The climbing conveyor has two side walls of 3 mm folded sheet, 4.1 m long, whose inner faces must stay 700 mm apart and parallel. Design the member that joins them, used at three places along the belt; 180 a year.

It runs between the two strands of the belt, so take the line through the drum axes as zero. The strands lie at +79.5 and -79.5, and a folded bed under the upper one reaches down to +44. The drive motor hangs on one wall only and reacts against it with up to 140 Nm about the drums' axis. The walls must not twist against each other, or the belt runs off.

The load here is twist. The motor turns one wall against the other, and the member between them is wrung along its own length. An angle or flat bar is soft in that direction; a closed tube is not.

I use 40 x 40 x 3 square tube in S235. If a single tie took the whole 140 Nm, the shear would be 140,000 / (2 x 1,369 x 3) = 17 MPa, and there are three. Centred on the drum line, the tube's top is at +20, which leaves 24 mm under the bed's folded edges.

The tube is sawn square at 700 mm, so its ends set the distance between the walls during welding. A weld round 40 mm square also spreads the load on the 3 mm sheet better than a small round tube would.

CAD program (CadQuery, mm):

```python
"""Incline tie."""

import cadquery as cq

WEB = 350


def slab(w, h, length, r):
    """A rectangle with round corners."""
    return cq.Workplane("XZ").rect(w, h).extrude(-length).edges("|Y").fillet(r)


def tube(w, h, wall, length):
    """Hollow section, its corners rounded by 1.5 walls."""
    outer = slab(w, h, length, 1.5 * wall)
    return outer.cut(slab(w - 2 * wall, h - 2 * wall, length, 0.5 * wall))


w = 40
h = 40
wall = 3
length = 2 * WEB

result = tube(w, h, wall, length)
```
